Design the lid of a survey boat's electronics pod, 30 a year, for sun and spray. Its lower edge stands on a flat frame plate, 210 x 400 mm with 30 mm corners, and it presses a soft seal 5 mm wide and 196 x 386 mm outside, whose seat lies 7.8 mm above that edge and which works in a 4.2 mm gap; two latches pull down at mid-length with 45 N each, reaching in to 95 mm from the middle. A lug 5 mm wide and 6 high at the stern must let it on one way only. From the centre, x to port and y aft, the roof takes M4 screws at (±40, 42), (±40, 126), (62, -119.5), (62, -164.5) and (23, -142), an M6 antenna stud at (-53, -76), an 18 mm antenna post at (49, -142) and a 14 mm cable duct at (0, 82), and a compass 20 mm square reaches 99 mm up at (45, -78).

The seal and the latches ask for the same feature, a step round the lid. I put it 14 mm up. With a 2 mm wall its underside is 12 mm above the edge, which gives the 4.2 mm gap, and the latches bear on top. The edge itself stops on the frame, so latching harder can't crush the seal.

It is vacuum-formed in white ASA: light, weatherproof and cheap to tool at 30 a year. The step's wall has 3° of draft and the hood 6°. The roof is crowned, which sheds water and stiffens it under the antennas.

At the compass the crown is too low, so a round bump rises there to 108 mm. The roof holes are drilled in a jig: 4.5 mm for the screws, 6.6 for the stud, 19 for the post and 14 for the duct. A 10 mm notch in the stern edge passes the lug. With both latches at mid-length the bow will lift a little, and the seal must follow.

The part in CadQuery (millimetres):

```python
"""Pod cover."""

import math
import cadquery as cq

SIDES = (1, -1)  # port, starboard
CLEAR = {3: 3.4, 4: 4.5, 5: 5.5, 6: 6.6}  # clearance holes
POD_W, POD_L, COVER_WALL = 150, 340, 2
RIM_R, RIM_H, RIM_DRAFT, RIM_EDGE = 30, 14, 3, 4.5
HOOD_R, HOOD_DRAFT, SHOULDER_R = 21, 6, 8
ROOF_HALF, ROOF_ROWS = 100, [(-196, 85, 68), (-150, 95, 76), (-90, 101, 80), (0, 100, 74), (90, 98, 64), (196, 94, 50)]  # y, crown, edge
PUCK_AT, PUCK_D, PUCK_TOP = (45, -78), 54, 108
KEY_NOTCH = 10
KEY_Z = 3.5
DOME_AT = (49, -142)
DOME_PCD, DOME_ANGLES = 52, (60, 180, 300)
DOME_SCREWS = [(DOME_AT[0] + DOME_PCD / 2 * math.cos(math.radians(a)), DOME_AT[1] + DOME_PCD / 2 * math.sin(math.radians(a))) for a in DOME_ANGLES]
RISER_D = 18
WHIP_AT = (-53, -76)
BOX_DUCT = (0, 82, 14)
BOX_SCREWS = [(s * 40, y) for s in SIDES for y in (42, 126)]


def pod_outline(radius):
    return cq.Sketch().rect(POD_W + 2 * radius, POD_L + 2 * radius).vertices().fillet(radius)


def roof(inset):
    """All that lies under the crowned roof."""
    rows = []
    for y, crown, edge in ROOF_ROWS:
        left, right = (-ROOF_HALF, edge - 1.15 * inset), (ROOF_HALF, edge - 1.15 * inset)
        row = (
            cq.Workplane("XZ", origin=(0, y, 0))
            .moveTo(*left)
            .threePointArc((0, crown - inset), right)
            .lineTo(ROOF_HALF, -RIM_H)
            .lineTo(-ROOF_HALF, -RIM_H)
            .close()
        )
        rows.append(row.val())
    return cq.Workplane(obj=cq.Solid.makeLoft(rows))


def cover_body(inset, below=0):
    """The cover's outside, or a surface so far inside it; below: how far the skirt runs on past the lower edge."""
    hood = (
        cq.Workplane("XY")
        .placeSketch(pod_outline(HOOD_R - inset))
        .extrude(PUCK_TOP, taper=HOOD_DRAFT)
        .intersect(roof(inset))
        .faces(">Z")
        .edges()
        .fillet(SHOULDER_R - inset)
    )
    rim = (
        cq.Workplane("XY", origin=(0, 0, -below))
        .placeSketch(pod_outline(RIM_R - inset + below * math.tan(math.radians(RIM_DRAFT))))
        .extrude(RIM_H - inset + below, taper=RIM_DRAFT)
        .faces(">Z")
        .edges()
        .fillet(RIM_EDGE - inset)
    )
    puck = (
        cq.Workplane("XY", origin=(*PUCK_AT, PUCK_TOP - 30))
        .circle(PUCK_D / 2 + 2 - inset)
        .extrude(30 - inset, taper=HOOD_DRAFT)
        .faces(">Z")
        .edges()
        .fillet(RIM_EDGE - inset)
    )
    return hood.union(rim).union(puck)


ROOF_HOLES = [(p, CLEAR[4]) for p in DOME_SCREWS + BOX_SCREWS] + [(DOME_AT, RISER_D + 1), (WHIP_AT, CLEAR[6]), (BOX_DUCT[:2], BOX_DUCT[2])]

cover = cover_body(0).cut(cover_body(COVER_WALL, 1))
for place, d in ROOF_HOLES:
    cover = cover.cut(cq.Workplane("XY").moveTo(*place).circle(d / 2).extrude(PUCK_TOP + 1))
cover = cover.cut(
    cq.Workplane("XZ", origin=(0, POD_L / 2 + RIM_R, KEY_Z)).circle(KEY_NOTCH / 2).extrude(2 * COVER_WALL)
)

result = cover
```
